Two of these compound gears sit side by side, loose, on one axle of a toy's gearbox. Each takes the drive on a large wheel and hands it on from a small pinion. One design must serve in both places.

- Axle: steel, 1.5 mm, fixed; 8.9 mm between the bosses for both gears.
- Measured from the pinion's free end, the driven wheel (acetal, 36 teeth, 11.75 mm away) lies within 0.1 to 1.9 mm.
- The driving pinion (acetal) covers at least 2.3 to 4.9 mm. In one place it has 15 teeth and is 11.75 mm away, in the other 11 teeth and 10.75 mm.
- All teeth: module 0.5, 20°; pinions shifted +0.3, wheels -0.3.
- Worst load, at stall: 3.8 N on the pinion's teeth, over 1.8 mm of face.
- Greased, up to 140 r/min, low friction.
- 200,000 a year.

The centre distances fix the teeth: 11.75 mm at module 0.5 is 47 teeth in all, so 11 go with the 36-tooth wheel, and 32 with the 15-tooth pinion. The same 32 also suit 11 teeth at 10.75 mm, which is why one gear serves twice.

The pinion is 2.7 mm long, so the driven wheel's face ends 0.8 mm short of this gear's own wheel. That wheel is 1.4 mm thick. With a 0.2 mm thrust hub the gear measures 4.3 mm, and two of them leave 0.3 mm of end play.

At stall a pinion tooth sees about 3.8 / (1.8 x 0.5 x 0.3) = 14 N/mm², taking 0.3 as the form factor. PA6 carries that easily and runs quietly against acetal. The bore is 1.6 mm, for 0.1 mm of play. The gate is sunk in a dimple on the wheel, clear of the neighbour's face.

CAD program (CadQuery, mm):

```python
"""Middle gear."""

from math import acos, cos, degrees, pi, radians, sin, tan
import cadquery as cq

GEAR_PLAY = 0.1
FINE_LEAD = 0.15  # lead-in chamfers
DRAFT = 1
DIMPLE_R, DIMPLE_D, DIMPLE_DEPTH = 5.2, 1.8, 0.3  # sinks the scar of a gate below a gear's face
PINION_TEETH = 11
MIDDLE_TEETH = 32
FINE_MODULE, SHIFT, PINION_ADDENDUM, FINE_BACKLASH = 0.5, 0.3, 0.9, 0.1  # contact ratio 1.4 as drawn, and 1.1 with all play taken up
AXLE_D = 1.5
WHEEL_FACE = 1.4
PINION_FACE = 2.7
THRUST_H = 0.2
GEAR_HUB_D = 3.2
MIDDLE_L = PINION_FACE + WHEEL_FACE + THRUST_H


def polar(radius, angle):
    return radius * cos(radians(angle)), radius * sin(radians(angle))


def turned(*profile):
    """A round body from its (radius, z) outline."""
    return cq.Workplane("XZ").polyline(profile).close().revolve(360, (0, 0, 0), (0, 1, 0))


def slope(depth, draft):
    return abs(depth) * tan(radians(draft))


def bore(d, z0, z1, lead):
    """The room of a short hole with a lead-in at both mouths."""
    return turned((0, z0), (d / 2 + lead, z0), (d / 2, z0 + lead), (d / 2, z1 - lead), (d / 2 + lead, z1), (0, z1))


def boss(d, root, tip, draft=DRAFT):
    """A drafted boss, d across at its root."""
    return turned((0, root), (d / 2, root), (d / 2 - slope(tip - root, draft), tip), (0, tip))


def flank(module, teeth, shift, backlash, radius):
    """Half the angle that an involute tooth of 20 degrees takes at this radius."""
    involute = lambda angle: tan(angle) - angle
    pressure, pitch = radians(20), module * teeth / 2
    thickness = module * (pi / 2 + 2 * shift * tan(pressure)) - backlash / 2
    return degrees(thickness / (2 * pitch) + involute(pressure) - involute(acos(min(1, pitch * cos(pressure) / radius))))


def gear_outline(z, module, teeth, backlash, shift=0, addendum=1):
    """A spur gear's outline at height z, with a tooth on +x."""
    pitch = module * teeth / 2
    root, tip = pitch + module * (shift - 1.25), pitch + module * (shift + addendum)
    start = max(root, pitch * cos(radians(20)))
    middle = start + 0.45 * (tip - start)
    h_start, h_middle, h_tip = [flank(module, teeth, shift, backlash, r) for r in (start, middle, tip)]
    outline = cq.Workplane("XY", origin=(0, 0, z)).moveTo(*polar(root, h_start - 360 / teeth))
    for k in range(teeth):
        a = k * 360 / teeth
        outline = outline.lineTo(*polar(root, a - h_start))
        if start > root:
            outline = outline.lineTo(*polar(start, a - h_start))
        outline = (
            outline.threePointArc(polar(middle, a - h_middle), polar(tip, a - h_tip))
            .lineTo(*polar(tip, a + h_tip))
            .threePointArc(polar(middle, a + h_middle), polar(start, a + h_start))
        )
        if start > root:
            outline = outline.lineTo(*polar(root, a + h_start))
    return outline.close()


def pinion_teeth(teeth, z0, z1):
    return gear_outline(z0, FINE_MODULE, teeth, FINE_BACKLASH, SHIFT, PINION_ADDENDUM).extrude(z1 - z0)


def wheel_teeth(teeth, z0, z1):
    return gear_outline(z0, FINE_MODULE, teeth, FINE_BACKLASH, -SHIFT).extrude(z1 - z0)


def gate_dimple(z):
    """The room of the dimple in a wheel's upper face."""
    return boss(DIMPLE_D, z, z - DIMPLE_DEPTH, 30).translate((DIMPLE_R, 0, 0))


top = PINION_FACE + WHEEL_FACE
result = (
    pinion_teeth(PINION_TEETH, 0, PINION_FACE)
    .union(wheel_teeth(MIDDLE_TEETH, PINION_FACE, top))
    .union(boss(GEAR_HUB_D, top, MIDDLE_L))
    .cut(bore(AXLE_D + GEAR_PLAY, 0, MIDDLE_L, FINE_LEAD))
    .cut(gate_dimple(top))
)
```
